Carry 200 A from a battery's management board to its two positive terminals, all fixed to the same panel.

The datum is the leftmost board bolt, on the common bolting plane; x runs right, y up. Board bolts, M6: x 0, 40 and 80, y 0. Terminal bolts, M8: x 109.5 and 169.5, y 151.5. All clamp from behind.

Three things are in the way. A live bar, 3 mm thick, lies on the same plane across your path, from y 70 to 115. A second live bar crosses 27 to 30 mm behind the plane, from y 34 to 54; at x 116 to 119 it turns forward to the plane. A fuse holder fills x beyond 119.5 between y 13 and 136. Keep at least 5 mm from both live bars. Insulating sleeve, 0.5 mm thick, will cover all but the bolted ends.

Still air inside a closed case. 3,000 a year.

All five bolts share one plane, but another bar blocks the way up. I let this one step back and bridge it.

The section is 20 × 3 mm copper, 3.3 A/mm². From first to last bolt it is about 355 mm long, so it has 0.1 milliohm and loses about 4 W at 200 A.

It runs right along the three board bolts and turns up at x = 100, where its 20 mm width ends 9.5 mm short of the fuse holder. At y = 22 it steps 17 mm back, and at y = 129 it returns. The bridge then passes 14 mm behind the first live bar and 7 mm in front of the second; sleeves take up to 1 mm of each gap. The tightest place is at its right edge, x = 110: there the second bar turns forward 6 mm away, which leaves just the required 5 mm between the sleeves. At the top it turns right, over both terminals.

Bolt holes are 6.6 and 9 mm. The flat outline is cut by laser, bent four times at 3 mm inner radius, and tinned for the bolted faces. All bends are parallel, so an ordinary press brake does it.

The model, in OpenSCAD:

```openscad
// Positive output bar. From P+ of the management board, over the first live bar, to both P+ terminals.
// x counts from the panel's middle, y from the case's underside, z forward from the bolting plane.
// The brief's datum, the leftmost board bolt, is at x = -8, y = 46.

$fn = 96;

SOFT_BEND = 1;
CLEAR_M6 = 6.6;  // clearance holes by thread
CLEAR_M8 = 9;
TERMINAL_X = [-27.5, 32.5, 101.5, 161.5];
TERMINAL_Z = 197.5;
PLUS_TERMINALS = [for (i = [2, 3]) [TERMINAL_X[i], TERMINAL_Z]];
SWITCH_X = 32;  // middle of the MOSFET banks
BLOCK_PITCH = 40;
BLOCK_X = [for (k = [-1:1]) SWITCH_X + BLOCK_PITCH * k];
PACK_STRIP_Z = 46;  // P+
PACK_BLOCKS = [for (x = BLOCK_X) [x, PACK_STRIP_Z]];
BUS_W = 20;
BUS_T = 3;
BUS_END = 12;
BUS_BRIDGE = 17;
BRIDGE_X = 92;
BRIDGE_Z = [68, 175];
eps = 0.01;

function unit(v) = v / norm(v);
function left(way) = [-way[1], way[0]];

// One face of the bent sheet: side 1 is left of the middle line, -1 is right of it.
function face(corners, t, side, bend) =
    let (
        last = len(corners) - 1,
        ways = [for (i = [0:last - 1]) unit(corners[i + 1] - corners[i])],
        r = (bend + 0.5) * t,
        steps = ceil($fn / 4)
    )
    [
        corners[0] + left(ways[0]) * side * t / 2,
        for (i = [1:last - 1])
            let (
                before = ways[i - 1],
                after = ways[i],
                centre = corners[i] + (after - before) * r,
                face_r = r - side * sign(cross(before, after)) * t / 2
            )
            for (k = [0:steps])
                let (a = 90 * k / steps)
                centre + face_r * (before * sin(a) - after * cos(a)),
        corners[last] + left(ways[last - 1]) * side * t / 2
    ];

// Section of sheet t thick along a middle line, bent square at each corner.
module bent(corners, t, bend = SOFT_BEND) {
    right_face = face(corners, t, -1, bend);
    left_face = face(corners, t, 1, bend);
    polygon(concat(
        right_face,
        [for (i = [len(left_face) - 1:-1:0]) left_face[i]]
    ));
}

// A rectangle between two pairs of bounds, with rounded corners.
module patch(u0, u1, v0, v1, r) {
    hull()
        for (u = [u0 + r, u1 - r], v = [v0 + r, v1 - r])
            translate([u, v]) circle(r);
}

// A length of power bar in the plane of the laps, along a middle line from a to b.
module flat_run(a, b) {
    h = BUS_W / 2;
    translate([0, 0, -BUS_T])
        linear_extrude(BUS_T)
            patch(min(a[0], b[0]) - h, max(a[0], b[0]) + h,
                  min(a[1], b[1]) - h, max(a[1], b[1]) + h, BUS_T);
}

module holes(places, d) {
    for (p = places)
        translate([p[0], p[1], -BUS_T - eps])
            cylinder(d = d, h = BUS_T + 2 * eps);
}

// Where a bar's middle line ends to the right of an M8 bolt.
function past(bolt) = [bolt[0] + BUS_END - BUS_W / 2, bolt[1]];

lap = -BUS_T / 2;
over = -BUS_T / 2 - BUS_BRIDGE;
low = BRIDGE_Z[0];
high = BRIDGE_Z[1];
bridge = [
    [PACK_STRIP_Z, lap], [low, lap], [low, over],
    [high, over], [high, lap], [TERMINAL_Z, lap]
];

difference() {
    union() {
        translate([BRIDGE_X, 0, 0])
            rotate([90, 0, 90])
                linear_extrude(BUS_W, center = true)
                    bent(bridge, BUS_T);
        flat_run(PACK_BLOCKS[0], [BRIDGE_X, PACK_STRIP_Z]);
        flat_run([BRIDGE_X, TERMINAL_Z], past(PLUS_TERMINALS[1]));
    }
    holes(PACK_BLOCKS, CLEAR_M6);
    holes(PLUS_TERMINALS, CLEAR_M8);
}
```
